- The removable outer flange of a split wheel rim. It lets a stiff, foam-filled tyre slide on by hand and then holds it.
- Rim, seen from outside: the tyre's bead seat is 152 mm across and ends in a flat shoulder. From that shoulder a spigot, 136 mm across, stands out by 3 mm.
- Five M4 × 35 screws come through the rim from the inner side, evenly spaced on a 144 mm circle. They reach 4 mm past the shoulder.
- Pushed against the rim's fixed inner flange, the tyre stands 1.5 mm proud of the shoulder, 0.75 mm for each of its two beads, and must be pinched down to it.
- When the robot is shoved sideways, the floor pushes back on the tread with 150 N, 127 mm from the axle.
- Indoors, and partly in sight below the body; two wheels on each of 40 robots a year.

The ring must centre itself, press the tyre down by 1.5 mm and take five screws from behind.

I cut it from 4 mm S235. The screws reach 4 mm past the shoulder, so they end flush with its outer face and fill one diameter of thread. Steel holds an M4 thread well at that depth, so no nuts are needed on the visible side.

The bore is 136.4 mm, 0.2 mm a side over the spigot. The outside is 162 mm, which covers 5 mm of bead all round. The ring tightens onto the metal shoulder, so the bead's squeeze doesn't depend on how hard the screws are turned.

A sideways shove loads the lip with about 150 × 127/152 + 150/2 = 200 N, since the rim's inner flange takes its share at the far side of the wheel. The worst place is midway between two screws, which are 85 mm apart. There the ring is a beam 12.8 mm wide and 4 mm thick, with a section modulus of 34 mm³, and 200 × 85/4 = 4,250 N mm bends it by 125 MPa. S235 yields at 235 MPa, so it holds.

The laser cuts the blank; the threads are tapped, then plugged while the ring is powder coated black.

CAD program (FreeCAD, mm):

```python
"""Rim ring."""

import math
import FreeCAD as App
import Part
from FreeCAD import Vector

RIM_R = 81
RIM_RING_R, RIM_RING_T, RIM_SCREW_R = 68, 4, 72
SPOKES = 5


def polar(r, degrees):
    return r * math.cos(math.radians(degrees)), r * math.sin(math.radians(degrees))


def holes(shape, d, points, depth):
    return shape.cut([Part.makeCylinder(d / 2, depth + 2, Vector(x, y, -1)) for x, y in points])


def sleeve(bore, outside, length):
    ring = Part.makeCylinder(outside / 2, length)
    return ring.cut(Part.makeCylinder(bore / 2, length + 2, Vector(0, 0, -1)))


RIM_SCREWS = [polar(RIM_SCREW_R, a) for a in range(0, 360, 360 // SPOKES)]

# Five screws from the wheel's inner side draw it onto the rim and squeeze both beads
ring = sleeve(2 * RIM_RING_R + 0.4, 2 * RIM_R, RIM_RING_T)
ring = holes(ring, 4, RIM_SCREWS, RIM_RING_T)

result = ring
Part.show(result)
```
